Design the middle body panel of a low rack carrier: both flanks and the deck, 300 a year, without press tools. It must lift off upward for service.

Origin is the floor under the turntable's axis. The frame's walls stand 292 either side and carry pads 1.5 thick. M5 screws enter them at 252 ahead and behind, height 50, and at 279 ahead and behind, heights 100 and 268. A ring of 560 diameter rises through the deck; lowered, its top is at 320, and the panel must stay below it. A 10 mm wide felt strip under the deck bears on the ring. End covers start 300 ahead and behind, with roofs at 314.5.

On the left, a charging block of 96 × 45 must be reached at mid-length, height 222. Keep at least 20 off the floor. Hands touch the edges; expect knocks, and damp floors.

One sheet of DC01, 1.5 thick, is laser cut, bent and powder coated. It is 590 wide, so its flanks lie on the pads, and its deck at 315 is 5 below the ring.

The opening of 570 clears the ring by 5 all round. It leaves only 10 mm of deck at each flank and 13.5 at each end. The bent flanks stiffen the first, and flanges turned down 36 mm stiffen the second. The panel is 597 long, for a 1.5 seam at each cover.

Screw holes are 6.6 for M5, so that panel and covers can be lined up. The charging window is 97 × 46. The feet end 25 above the floor.

The cut edges of flanks, end flanges, charging window and opening are broken by 0.3 on both faces of the sheet. A break only within reach of the closed vehicle would leave sharp the end flanges, the inner edges of the flanks' ends and of the charging window, and the opening's lower edge. Hands meet them when the covers are off and the panel is lifted, or its felt is renewed. In the small notches at the deck's four corners the break is drawn on the flanges alone, but the whole notch is brushed to the same 0.3. All this has to be brushed on both faces of the flat blank, a hand step that needs a place in the shop.

CAD program (CadQuery, mm):

```python
"""Shell. Its edges are broken on both faces of the sheet, at the flanks' ends and feet, the end flanges, the charge window and the deck's opening.
The notches at the deck's corners are brushed alike, but drawn so on the flanges alone."""

import cadquery as cq

WIDTH = 590
CLEARANCE = 25
SHELL_HALF, SHELL_TOP, SHELL_T, SHELL_BEND, SHELL_OPENING = 300, 315, 1.5, 3, 570
SEAM = 1.5
SHELL_FLANGE = 36  # stiffens the deck's ends
SHELL_SCREWS = [(y, 50) for y in (-252, 252)]
SHELL_HOLE = 6.6
COVER_SCREW_Y = 279
COVER_SCREW_Z = (100, 268)
CHARGE_Z = 222
CHARGE_BOSS = (96, 45, 4)
CHARGE_CORNERS = (4, 5)
EDGE_BREAK = 0.3  # on the cut edges named at the top

LOW = (True, True, False)
FLANK_SCREWS = [*SHELL_SCREWS, *[(s * COVER_SCREW_Y, z) for s in (-1, 1) for z in COVER_SCREW_Z]]


def folded(length, width, bottom):
    """A sheet under SHELL_TOP, bent square along Y and down to the bottom at both ends of its length."""
    base = cq.Workplane("XY", origin=(0, 0, bottom))
    height = SHELL_TOP - bottom
    outside = base.box(length, width, height, centered=LOW).edges("|Y and >Z").fillet(SHELL_BEND + SHELL_T)
    inside = base.box(length - 2 * SHELL_T, width, height - SHELL_T, centered=LOW).edges("|Y and >Z").fillet(SHELL_BEND)
    return outside.cut(inside)


def charge_window():
    return (
        cq.Sketch()
        .rect(CHARGE_BOSS[0] + 1, CHARGE_BOSS[1] + 1)
        .vertices()
        .fillet(CHARGE_CORNERS[1] + 0.5)
    )


def shell_sheet():
    """The shell as it is cut and bent, with the end flanges' edges broken."""
    t, corner, half = SHELL_T, SHELL_BEND + SHELL_T, SHELL_HALF - SEAM
    x = WIDTH / 2 - t / 2
    flanges = (
        folded(2 * half, WIDTH - 2 * (corner + t), SHELL_TOP - SHELL_FLANGE)
        .rotate((0, 0, 0), (0, 0, 1), 90)
        .edges("|Z or (|X and <Z)")
        .chamfer(EDGE_BREAK)  # runs on round the bends; the deck, added next, fills it between them
    )
    flanks = (
        cq.Workplane("XY", origin=(0, 0, CLEARANCE))
        .pushPoints([(-x, 0), (x, 0)])
        .box(t, 2 * half, SHELL_TOP - corner - CLEARANCE, centered=LOW)
    )
    opening = cq.Workplane("XY").circle(SHELL_OPENING / 2).extrude(2 * SHELL_TOP)
    screws = cq.Workplane("YZ").pushPoints(FLANK_SCREWS).circle(SHELL_HOLE / 2).extrude(WIDTH, both=True)
    window = cq.Workplane("YZ", origin=(0, 0, CHARGE_Z)).placeSketch(charge_window()).extrude(WIDTH)
    return (
        flanges
        .union(folded(WIDTH, 2 * (half - corner), CLEARANCE))
        .union(flanks)
        .cut(opening)
        .cut(screws)
        .cut(window)
    )


shell = shell_sheet()
# both faces of each flank: its ends and the window's sides, from which the chamfer runs on round the window
ends = shell.edges("|Z").filter(lambda e: abs(e.Center().x) > WIDTH / 2 - 2 * SHELL_T)
feet = shell.edges("|Y and <Z")
openings = shell.edges(cq.selectors.RadiusNthSelector(-1))  # underside and top of the deck

result = shell.newObject([*ends.vals(), *feet.vals(), *openings.vals()]).chamfer(EDGE_BREAK)
```
